- Holds one swinging blade under a mower's cutting disc; the blade must turn freely on it and fold back when it strikes a stone.
- Blade: 0.61 mm thick, with a 6.2 mm hole.
- Disc: M4 brass thread, 8.2 mm deep, whose 7.1 mm head is flush with the disc's underside.
- Pivot 74 mm from the spindle at 2,500 rpm; the blade pulls outward with about 15 N, and far harder for an instant when it strikes.
- Nothing lower than 6 mm under the disc, to stay inside the guards.
- The owner undoes it from below with a common hand tool, after months in wet, sticky grass.
- 90,000 a year with the mowers, and more as spares.

A plain screw would either clamp the blade or work loose, so this one has a shoulder. It is 6 mm across and 1 mm long, and tightens on the brass head. The 0.61 mm blade keeps about 0.4 mm of play and swings, however hard the screw is driven.

The head is 10 mm across, 1.9 mm more than the hole on each side, so a worn blade can't slip over it. It is 3 mm high, which puts its face 4 mm under the disc. Its edge is chamfered, so that grass and stones slide off. A 3 mm hexagon socket, 2.2 mm deep, takes an ordinary key.

The M4 end is 8 mm long and uses most of the thread in the disc. Next to the shoulder it is necked to 2.9 mm over a length of 1.5 mm, because a rolled thread can't run right up to a step. A neck left at 3.55 mm, the size of the blank that the thread is rolled on, would be too thick: the bore of the brass thread is 3.42 mm at most, so the neck would jam in it by at least 0.13 mm and the shoulder couldn't seat on the brass head. At 2.9 mm it clears even the tightest bore, 3.24 mm, and 6 mm of thread is left.

The thread also gets a locking patch, which the model doesn't show, so that knocks can't work the screw loose.

Heading 304 wire forms head, socket and shoulder without chips and hardens the steel as it flows. It can't form the 2.9 mm neck, which lies between thicker parts, so this is turned before the thread is rolled.

The model, in build123d:

```python
"""Blade screw, head down as in the mower: z = 0 is the head's upper face, and the disc's underside is at DISC_Z."""

import math
from functools import cache
from build123d import *

DISC_Z = 1
BLADE_HEAD = 3
BLADE_SOCKET = (3, 2.2)
BLADE_SCREW_NECK = (2.9, 1.5)  # diameter and length; it must pass the brass thread's bore, 3.24 at least


def oblong(x0, x1, y0, y1, r=0):
    return [(x0, y0, r), (x1, y0, r), (x1, y1, r), (x0, y1, r)]


def outline(corners, grow=0, z=0):
    """A polygon of corners (x, y, radius) at height z, grown all round."""
    points = [Vector(c[0], c[1], z) for c in corners]
    count = len(points)
    hand = math.copysign(1, sum(points[k - 1].cross(points[k]).Z for k in range(count)))
    rounds = []
    for k, corner in enumerate(corners):
        a, b = (points[k] - points[k - 1]).normalized(), (points[(k + 1) % count] - points[k]).normalized()
        turn = math.atan2(a.cross(b).Z, a.dot(b))
        tip = points[k] + Vector(a.Y + b.Y, -a.X - b.X) * (hand * grow / (1 + a.dot(b)))
        radius = max(corner[2] + grow * math.copysign(1, turn * hand), 0.3) if corner[2:] and corner[2] else 0
        leg = radius * math.tan(abs(turn) / 2)
        rounds.append((tip - a * leg, a, tip + b * leg, radius))
    edges = []
    for k, (start, way, end, radius) in enumerate(rounds):
        if radius:
            edges.append(Edge.make_tangent_arc(start, way, end))
        edges.append(Edge.make_line(end, rounds[(k + 1) % count][0]))
    return Wire(edges)


def turned(profile, at=(0, 0)):
    """A profile (radius, z[, corner radius]) turned about an upright axis."""
    return Pos(at[0], at[1]) * Solid.revolve(Plane.XZ * Face(outline(profile)), 360, Axis.Z)


def blade_screw_outline(shank):
    """A shoulder screw: the blade swings on its 6 mm shoulder."""
    return [(0, -BLADE_HEAD), (4.2, -BLADE_HEAD), (5, 0.8 - BLADE_HEAD), (5, 0), (3, 0), (3, DISC_Z), (shank / 2, DISC_Z), (shank / 2, DISC_Z + 7.5), (1.6, DISC_Z + 8), (0, DISC_Z + 8)]


@cache
def make_blade_screw():
    with BuildPart() as screw:
        add(turned(blade_screw_outline(4)))
        add(turned(oblong(BLADE_SCREW_NECK[0] / 2, 2.5, DISC_Z, DISC_Z + BLADE_SCREW_NECK[1])), mode=Mode.SUBTRACT)  # the rolled thread stops short of the shoulder
        with BuildSketch(Plane.XY.offset(-BLADE_HEAD)):
            RegularPolygon(BLADE_SOCKET[0] / 2, 6, major_radius=False)
        extrude(amount=BLADE_SOCKET[1], mode=Mode.SUBTRACT)
    return screw.part


result = make_blade_screw()
```
